Two aluminium tubes, each 50.8 mm in bore and 55.56 mm outside, stand end to end in an air cylinder, and this part joins them. It also ends the piston's outward stroke: from the rear tube's seat as datum, a flat 40 mm boss must land 5.556 mm inside that tube, pushing with 3,486 N. A 25.4 mm rod passes through the middle, and the return air flows round it from a 6 mm bore hose. Each tube takes a 47.35 × 1.78 mm O-ring and has a 1.2 mm long chamfer in its mouth. Four 7.94 mm tie rods pass on a 46.74 mm square; the outline is 63.5 mm square by standard. The front tube is cut to suit, and 300 are needed yearly.

The plate takes repeated landings, so it is C45 steel, milled from bar and blackened. It is 25.4 mm thick between the tube seats.

Each side has a 50.7 mm pilot, 5.56 mm long, with an O-ring groove of 48.05 mm floor diameter. The ring is squeezed radially, which leaves the flat seat to carry the tube's end load. Both sides are alike, so the plate can't be fitted the wrong way round.

The centre bore is 31.75 mm. Round the rod it leaves 285 mm² for air, ten times the hose's 28 mm². It also leaves a ring of about 360 mm² under the piston's boss, which the full push loads to 10 MPa.

With the boss on that ring, returning air would reach only about a fifth of the piston's front area. A notch 45 × 10 × 0.8 mm across the face lets it past.

The model, in CadQuery:

```python
"""Stop plate. Joins the barrel to the stop tube and ends the piston's stroke; both faces are alike."""

import cadquery as cq

IN = 25.4
BORE = 2 * IN
EDGE = 0.5
LEAD_IN = 0.3
CORNER_R = 0.8
SQUARE = 2.5 * IN
PLATE_T = 1 * IN
PILOT_D = BORE - 0.1
PILOT_H = 7 / 32 * IN
PILOT_GROOVE_D = 48.05
PILOT_GROOVE_W = 2.5
PILOT_GROOVE_AT = 1.6  # from the tube's seat
AIR_BORE = 1.25 * IN  # round the rod, in the stop plate
NOTCH_L = 45  # lets air past the piston's boss while that lies on its stop
NOTCH_W = 10
NOTCH_DEPTH = 0.8
TIE_SQUARE = 1.84 * IN
TIE_HOLE = 21 / 64 * IN

# A square block with the tie rod holes
block = (
    cq.Workplane("XY")
    .rect(SQUARE, SQUARE)
    .extrude(PLATE_T)
    .edges("|Z")
    .fillet(CORNER_R)
    .faces("|Z")
    .edges()
    .chamfer(EDGE)
    .faces(">Z")
    .workplane(origin=(0, 0, PLATE_T))
    .rarray(TIE_SQUARE, TIE_SQUARE, 2, 2)
    .hole(TIE_HOLE)
    .faces("|Z")
    .edges(cq.selectors.RadiusNthSelector(-1))
    .chamfer(LEAD_IN)
)

# A tube's pilot with its O-ring groove
groove = (
    cq.Workplane("XY", origin=(0, 0, PILOT_GROOVE_AT))
    .circle(BORE / 2)
    .circle(PILOT_GROOVE_D / 2)
    .extrude(PILOT_GROOVE_W)
)
pilot = (
    cq.Workplane("XY")
    .circle(PILOT_D / 2)
    .extrude(PILOT_H)
    .faces(">Z")
    .edges()
    .chamfer(LEAD_IN)
    .cut(groove)
)

plate = (
    block.union(pilot.translate((0, 0, PLATE_T)))
    .union(pilot.mirror("XY"))
    .faces(">Z")
    .workplane(origin=(0, 0, 0))
    .hole(AIR_BORE)
    .faces("<Z or >Z")
    .edges(cq.selectors.RadiusNthSelector(0))
    .chamfer(LEAD_IN)
)

for side in ("<Z", ">Z"):
    plate = (
        plate.faces(side)
        .workplane(origin=(0, 0, 0))
        .slot2D(NOTCH_L, NOTCH_W)
        .cutBlind(-NOTCH_DEPTH)
    )

result = plate
```
